Each boom of a survey drone has a landing leg, and this fitting joins the leg's strut to the boom's tube. The tube is 30 mm across and level. The strut, a 12 x 8 mm tube with 0.8 mm chamfers outside its ends, comes up leaning 15° forward and ends 19.6 mm below the tube's axis. A 3 mm cross dowel, level and through the tube's axis, sets the fitting 35 mm behind the strut's end. The boom's shell leaves 17.4 mm below the tube's axis, and the hollow leg is about 20 mm thick inside. Motor leads need a way 13 mm wide, from 16.5 to 22.5 mm above the axis. In a hard landing the foot pushes up with 290 N, which also bends the strut with up to 35 N m at the fitting. 200 a year.

Two bores at an odd angle, inside a curved leg, suit nylon powder printing: PA12, no tool, and the plug can copy the leg's inside so that it is bonded to the shell as well.

- The collar is 34 mm across, which just clears the shell, and 100 mm long, to spread the leg's moment along the tube. A shallow groove in its top keeps the leads' way open.
- The strut's bore is 45 mm deep. The moment presses on it with at most 6 x 35,000 / (12 x 45²) = 8.6 MPa, and the strut's chamfered end bears on its floor with about 8 MPa. Both are low for PA12.
- The plug is up to 44 mm wide, fore and aft, and leaves about 3.5 mm of wall beside the strut.

Both bores are 0.38 mm over size for glue, with a lead-in at each mouth. The dowel's hole is drilled to 3.1 mm in a jig, because it sets the leg's position.

The model, in CadQuery:

```python
"""Leg socket. A tee that is bonded on the boom's tube and into the top of the leg; it takes the leg's strut.
x runs aft from the drone's nose and z up; the tube's axis lies at y = 0, z = 308, and the strut's end at x = 506.3."""

import math
import cadquery as cq

BOOM_WALL = 1.1
LOOSE_FIT = 0.19
LEAD_IN = 0.8
LEG = ((-4, 559, 633, 0.14, 0), (60, 539, 626, 0.14, 0), (130, 517, 618, 0.14, 0), (200, 495, 610, 0.14, 0), (250, 479, 605, 0.14, 0), (280, 469, 602, 0.14, 0.5),
       (296, 463, 602, 0.14, 2.5), (310, 457, 602, 0.14, 5))
BLADE_EDGE = 2.2  # radius of the leg's trailing edge
STRUT = (12, 8, 281)
STRUT_FOOT = (579, 17)
STRUT_LEAN = 15
STRUT_SOCKET = (44, 21, 45, 100)
BOOM_TUBE = (30, 27)
BOOM_TUBE_Z = 308
COLLAR = 34
DOWEL = (3, 32)
WIRE_Z, WIRE_WAY = 327, (13, 6)  # the phase leads lie on top of the tube


def cos(degrees):
    return math.cos(math.radians(degrees))


def bore(at, d, mouth, end, through=False):
    """A bore along the z axis of a location, with a lead-in at its mouth, and at its end too if it goes through."""
    r, lead = d / 2, math.copysign(LEAD_IN, end - mouth)
    flare = lambda z, lead: [(0, z - lead), (r + 2 * LEAD_IN, z - lead), (r, z + lead)]
    profile = flare(mouth, lead) + (flare(end, -lead)[::-1] if through else [(r, end), (0, end)])
    return cq.Workplane(obj=cq.Workplane("XZ").polyline(profile).close().revolve(360, (0, 0, 0), (0, 1, 0)).val().moved(at))


def running(lengths):
    """The running total of some lengths, from 0."""
    totals = [0]
    for length in lengths:
        totals.append(totals[-1] + length)
    return totals


def fair(knots, rows):
    """A smooth run through rows of sizes that never overshoots them."""
    rates = [[(v - u) / (q - p) for u, v in zip(a, b)] for a, b, p, q in zip(rows, rows[1:], knots, knots[1:])]
    slopes = [rates[0], *([2 * p * q / (p + q) if p * q > 0 else 0 for p, q in zip(a, b)] for a, b in zip(rates, rates[1:])), rates[-1]]

    def row(s):
        k = min(max(sum(knot <= s for knot in knots) - 1, 0), len(knots) - 2)
        h = knots[k + 1] - knots[k]
        t = (s - knots[k]) / h
        return [(1 + 2 * t) * (1 - t) ** 2 * a + t * (1 - t) ** 2 * h * p + t * t * (3 - 2 * t) * b + t * t * (t - 1) * h * q
                for a, b, p, q in zip(rows[k], rows[k + 1], slopes[k], slopes[k + 1])]
    return row


def evenly(rows, count):
    """The same rows at even steps, so that a loft through them doesn't bulge."""
    knots = running(math.dist(a[:2], b[:2]) for a, b in zip(rows, rows[1:]))
    return [fair(knots, rows)(knots[-1] * k / count) for k in range(count + 1)]


def stretch(rows, k, i):
    """How much wider a wall measures within row k than square to the surface that size i describes."""
    a, b = rows[max(k - 1, 0)], rows[min(k + 1, len(rows) - 1)]
    return math.hypot(1, (b[i] - a[i]) / (b[0] - a[0]))


def foil_point(chord, side, share, grow):
    """A point of one side of an aerofoil, at a share of its chord, grow outside its sharp-edged core."""
    height, crest, straight = side
    if share < crest:
        u = 1 - share / crest
        z, out = height * math.sqrt(1 - u * u), cq.Vector(-u * height / crest, math.sqrt(1 - u * u))
    else:
        bend = min(share, straight) - crest
        slope = height / (1 - (crest + straight) / 2) * bend / (straight - crest)
        z, out = height - slope * bend / 2 - slope * max(share - straight, 0), cq.Vector(slope, 1)
    return cq.Vector(share * chord, z * chord) + out.normalized() * grow


def half_foil(origin, chord, side, grow):
    """One side of an aerofoil, closed along its chord: curved front, straight rear, and a round trailing edge."""
    _, crest, straight = side
    shares = [crest * (1 - cos(7.5 * k)) for k in range(12)] + [crest + (straight - crest) * k / 8 for k in range(9)]
    usual = [foil_point(1, (0.06, crest, straight), share, 0.005) for share in shares]  # sections of one loft share their knots
    points = [foil_point(chord, side, share, grow) for share in shares]
    steps = running((b - a).Length for a, b in zip(usual, usual[1:]))
    tail = foil_point(chord, side, 1, grow)
    run = (tail - points[-1]).normalized()
    rates = [(points[k] - points[k - 1]).Length / (steps[k] - steps[k - 1]) for k in (1, -1)]
    return (
        cq.Workplane("XY", origin=origin)
        .spline(points, tangents=[cq.Vector(0, 1) * rates[0], run * rates[1]], parameters=steps, scale=False)
        .lineTo(tail.x, tail.y)
        .tangentArcPoint((chord + grow, 0), relative=False)
        .close()
        .val()
    )


def blade_half(rows, inset):
    """The right half of the leg."""
    rows, sections = evenly(rows, 24), []
    for k, (z, lead, trail, ratio, swell) in enumerate(rows):
        lead += inset * (stretch(rows, k, 1) - 1)
        sections.append(half_foil((lead, 0, z), trail - lead, (ratio / 2, 0.3, 0.7), BLADE_EDGE + swell - inset))
    return cq.Workplane(obj=cq.Solid.makeLoft(sections))


STRUT_AT = cq.Location((STRUT_FOOT[0], 0, STRUT_FOOT[1]), (0, -STRUT_LEAN, 0))  # z runs up the leg
BOOM_AXIS = cq.Location((0, 0, BOOM_TUBE_Z), (0, 90, 0))
STRUT_TOP = STRUT_AT * cq.Location((0, 0, STRUT[2]))
STRUT_TOP_X = STRUT_TOP.toTuple()[0][0]
DOWEL_X = round(STRUT_TOP_X) + 35
DOWEL_HOLE, TUBE_BORE = DOWEL[0] + 0.1, BOOM_TUBE[0] + 2 * LOOSE_FIT

width, thick, deep, length = STRUT_SOCKET
ends = STRUT_TOP_X - length / 2, STRUT_TOP_X + length / 2

block = cq.Workplane(cq.Plane(STRUT_TOP)).workplane(offset=-deep).rect(width, thick).extrude(deep + 10)
plug = blade_half(LEG, BOOM_WALL + LOOSE_FIT).intersect(block).mirror("XZ", union=True)
collar = cq.Workplane(cq.Plane(BOOM_AXIS)).workplane(offset=ends[0]).circle(COLLAR / 2).extrude(length)

dowel_hole = cq.Workplane("XZ", origin=(DOWEL_X, 0, BOOM_TUBE_Z)).circle(DOWEL_HOLE / 2).extrude(COLLAR, both=True)
wire_way = cq.Workplane("YZ", origin=(0, 0, WIRE_Z + 0.5)).rect(*WIRE_WAY).extrude(1000).edges("|X").fillet(2.5)

result = (
    collar.union(plug)
    .cut(bore(BOOM_AXIS, TUBE_BORE, *ends, True))
    .cut(dowel_hole)
    .cut(wire_way)
    .cut(bore(STRUT_TOP, STRUT[0] + 2 * LOOSE_FIT, -deep, 0))
)
```
